- Holds a 3 mm plate 164 mm above its own seat inside a dry, sealed hull. Four carry an electronics shelf and two a bar that holds the battery down.
- Below: an M6 thread, either in a 20 mm round boss, 13 mm deep, or in a nut pressed into a 3 mm tray.
- Above: an M6 x 12 screw comes down through the plate.
- The battery's upright face lies 8 mm from the axis of the two beside it.
- Load with the rover on its side: a quarter of a 1 kg shelf, 2.5 N, across the top. Upside down: half of a 5 kg battery, 25 N, lengthwise. Hung nose down: the whole battery, 49 N, leaning on one of the two beside it, on average 80 mm up.
- Fitted and removed with ordinary spanners.
- 12 a year.

One pillar serves both jobs, because both ask for the same height and threads. Hexagon bar of 6061-T6 brings its own spanner flats, so only the ends are turned.

The size is 13 mm across flats. Its corners reach 7.5 mm from the axis and clear the battery however the thread stops; a 14 mm hexagon would reach 8.1 and foul it.

The M6 stud is 10 mm long and in one piece with the pillar. A 4.6 mm relief at its root lets the shoulder seat flat. Hung nose down, the battery's 49 N at 80 mm makes 3.9 N m, too much for the bare root. So the pillar is screwed down hard: 2 kN of preload puts 120 MPa in the root and lets the shoulder, 6.5 mm from the axis, hold 13 N m. The top is tapped 14 mm deep for the 9 mm of screw that enters.

The part in CadQuery (millimetres):

```python
"""Pillar."""

import math

import cadquery as cq

PITCH = {3: 0.5, 4: 0.7, 5: 0.8, 6: 1, 8: 1.25}
PILLAR_AF, PILLAR_L, PILLAR_STUD, PILLAR_THREAD = 13, 164, 10, 14


def turned(*points):
    """Half section (radius, z) of a round piece."""
    return cq.Workplane("XZ").polyline(points).close().revolve(360, (0, 0, 0), (0, 1, 0))


def tap(body, d, depth):
    """A blind tapped hole down from the top face: the thread, and the core drill two pitches deeper."""
    body = body.faces(">Z").workplane(origin=(0, 0, 0)).hole(d, depth)
    return body.faces(">Z").workplane(origin=(0, 0, 0)).hole(core(d), depth + 2 * PITCH[d])


def core(d):
    return round(d - PITCH[d] + 0.001, 1)


STUD_RELIEF = (4.6, 2)  # diameter and width

relief, wide = STUD_RELIEF
stud = turned((0, -PILLAR_STUD), (2.3, -PILLAR_STUD), (3, 0.7 - PILLAR_STUD), (3, -wide), (relief / 2, -wide), (relief / 2, 0), (0, 0))  # M6
pillar = (
    cq.Workplane("XY")
    .polygon(6, PILLAR_AF / math.cos(math.radians(30)))
    .extrude(PILLAR_L)
    .union(stud)
)
pillar = tap(pillar, 6, PILLAR_THREAD)

result = pillar
```
